- Holds a small roller in the sole of a walking toy's foot, and closes the opening round it.
- Datum: a level plane 1.9 mm below the sole's underside, heights upward. The sole's upper face is at about 3.7 mm. Its opening is 15.4 mm long and 10.0 mm wide.
- The roller is 12 mm in diameter and 6 mm wide, with its axis across the foot at 5.1 mm. It must project below everything else.
- It turns on a steel pin, 2 mm by 14 mm, with a straight knurl at one end. The pin must not turn or creep out.
- In half of the feet the roller is rubber, and a spring in it presses it sideways on the housing with 5.3 N as a brake.
- Worst load: 55 N upward on the roller.
- No screws or glue; the foot is closed round the finished unit.
- 400,000 a year, for dry floors with household dust.

With no screws allowed, the pin does the fastening. It is pressed through well and roller first, and the foot then closes round the well. The pin's ends reach 2 mm past the opening on each side and lie above the sole, while a rim of 17.2 x 17 mm stays below. The plate can't leave either way.

The rim's underside is at 0.9 mm and the roller reaches 0.9 mm below the datum, so the roller stands 1.8 mm proud. The well is 7 mm wide at its mouth, which leaves room for the roller and a flat wall for the brake.

The pin holes are 1.96 mm, a light press, and the knurl bites into one. The side walls are 1.4 mm, so 55 N gives 55 / (2 x 1.4 x 2) = 10 MPa under the pin, easy for acetal. It is injection moulded. The core forms the open well, and two slides form the pin holes.

The model, in build123d:

```python
"""Sole plate. Its well holds the roller, whose pin lies over the sole's inside."""

from build123d import *

DRAFT = 0.5
SOLE_Z = 1.9
ROLLER_D, ROLLER_W, ROLLER_Z = 12, 6, 5.1
SOLE_PLATE, SOLE_PLATE_Z, ROLLER_WELL, WELL_TOP = (17.2, 17), 0.9, (15.2, 9.8), 8
PIN_D = 2
ROLLER_PIN = 14
WELL_W = ROLLER_W + 1

with BuildPart() as plate:
    with BuildSketch(Plane.XY.offset(SOLE_PLATE_Z)):
        RectangleRounded(*SOLE_PLATE, 5)
    extrude(amount=SOLE_Z - SOLE_PLATE_Z - 0.02)
    with BuildSketch(Plane.XY.offset(SOLE_PLATE_Z)):
        Rectangle(*ROLLER_WELL)
    extrude(amount=WELL_TOP - SOLE_PLATE_Z, taper=DRAFT)
    with BuildSketch():
        Rectangle(ROLLER_D + 0.9, WELL_W)
    extrude(amount=WELL_TOP + 1, taper=DRAFT, mode=Mode.SUBTRACT)
    with Locations(Location((0, 0, ROLLER_Z), (90, 0, 0))):
        Cylinder(PIN_D / 2 - 0.02, ROLLER_PIN, mode=Mode.SUBTRACT)

result = plate.part
```
